The rear edge of a range's glass lid needs a member that links the pane to its hinges.

Measure sideways from the lid's middle. The pane is 736 mm wide and 4 mm thick, and weighs 3.9 kg. Its edge comes wrapped in a silicone channel, 1 mm thick, 6 mm high and 12 mm deep, which will be bonded to pane and member. Two hinge leaves grip the member from behind, from 130 to 348 mm on each side; their jaws are 9.1 mm high and 14.6 mm deep inside, and silicone fills the play. When the lid is fully up, the member also lands on a stop at 350 to 352.5 mm on each side.

The lid's weight puts 11.5 N m on the hinges. Over lit burners this edge can reach 200 °C. It is in plain sight and gets wiped. 60,000 a year.

The section is constant along the lid, so it is extruded: aluminium 6063-T6, sawn to 740 mm and powder coated. The powder must be a heat-resistant one, rated for at least 200 °C; ordinary polyester discolours and turns brittle there. The 740 mm length covers the pane with 2 mm over at each end, and reaches well past the stops at 352.5 mm.

The outside is 14 × 8.6 mm. In the leaves' jaws this leaves 0.25 mm above and below for silicone. The groove is 6 mm high and 12 mm deep, as the pane's wrapped edge needs, with 1.3 mm lips and a 2 mm back wall.

Aluminium grows more than glass. From 20 to 200 °C each end moves (23 - 9) × 10⁻⁶ × 180 × 368 = 0.9 mm against the pane. The 1 mm silicone takes this in shear, so metal and glass must not touch anywhere in the groove.

The lower lip is left whole between the hinges. Slots through it would serve nothing: no part passes through there, and the silicone channel would close them from behind. On an edge that gets wiped they would be pockets, 1.3 mm deep, that hold grease, and they would have to be milled.

The model, in FreeCAD:

```python
"""Lid rail, which links the lid's pane to its hinges.

x = 0 is the lid's middle. The rail is drawn at the lid's front edge, with its groove toward +Y;
a half turn about the vertical brings it to the rear edge, with its groove facing forward.
"""

import FreeCAD as App
import Part
from FreeCAD import Vector

GLASS_T = 4
PANE_BED = 1
LID_Y = (-20, -548)
LID_Z = 2
STRIP_HALF = 370
STRIP_H = 8.6


def make_lid_strip():
    mid_z = LID_Z + GLASS_T / 2
    strip = Part.makeBox(
        2 * STRIP_HALF, 14, STRIP_H,
        Vector(-STRIP_HALF, LID_Y[1] + 4 - 14 / 2, mid_z - STRIP_H / 2),
    )
    long_edges = [e for e in strip.Edges if e.BoundBox.XLength > STRIP_HALF]
    strip = strip.makeFillet(1.2, long_edges)

    groove_h = GLASS_T + 2 * PANE_BED
    groove = Part.makeBox(  # takes the glass in its bed
        2 * STRIP_HALF, 14, groove_h,
        Vector(-STRIP_HALF, LID_Y[1] + 6 - 14 / 2, mid_z - groove_h / 2),
    )
    return strip.cut(groove)


result = make_lid_strip()
Part.show(result)
```
